A rail cart's battery tray rests by its side lips on two supports, one on each main beam. Design the support. Widths run inward from the beam's side, heights from the rail top.

- The beam's lower edge rises from 215 to 242 over the 460 beside the tray.
- The lip's underside lies at 205. The lip starts at 40, and the tray's wall below it is at 118.
- Two M12 bolts come up from below through heavy washers, 30 across and 6 thick. They stand at 65, 280 apart along the beam.
- The pack weighs 250 kg, shared by two supports. A fork truck sets it down by eye, from the rear.
- Nothing may come lower than 40.
- 120 a year; damp and dust.

The tray's lip lies below the beam's edge, so the support has to hang down and still reach enough beam to be welded. A rolled angle of 110 x 110 x 10 does both. Its flat leg lies under the lip and stops 8 short of the tray's wall. Its upright leg reaches 305 and overlaps the beam by at least 63.

Half the pack is 1.23 kN. Even at the leg's very edge, that gives 1230 x 100 / (460 x 10² / 6) = 16 MPa at the root.

The two holes are 16 for M12 bolts. That gives 2 of play each way, for a tray placed by forks on a welded frame, and the heavy washers span it. Sawing S235 angle to 460 and drilling two holes is all the work; a folded plate would gain nothing.

The model, in CadQuery:

```python
"""Battery ledge. X runs inward from the beam's side; Z starts at the flat leg's underside, 195 above the rail top."""

import cadquery as cq

SIDES = (1, -1)
BEAM_OUT = 760
BEAM_W = 240
BEAM_IN = BEAM_OUT - BEAM_W
CLEAR = {3: 3.4, 4: 4.5, 5: 5.5, 6: 6.6, 8: 9, 10: 11, 12: 14}  # clearance holes
LEDGE = 110
LEDGE_T = 10
LEDGE_L = 460
TRAY_BOLT_X = 455
TRAY_BOLT_PITCH = 280


def angle_section(width, height, wall):
    """An angle's section, its corner at the origin."""
    return [(0, 0), (width, 0), (width, wall), (wall, wall), (wall, height), (0, height)]


LEDGE_HOLES = [(BEAM_IN - TRAY_BOLT_X, s * TRAY_BOLT_PITCH / 2) for s in SIDES]

ledge = (
    cq.Workplane("XZ")
    .polyline(angle_section(LEDGE, LEDGE, LEDGE_T))
    .close()
    .extrude(LEDGE_L / 2, both=True)
)
holes = cq.Workplane("XY").pushPoints(LEDGE_HOLES).circle((CLEAR[12] + 2) / 2).extrude(LEDGE_T)

result = ledge.cut(holes)
```
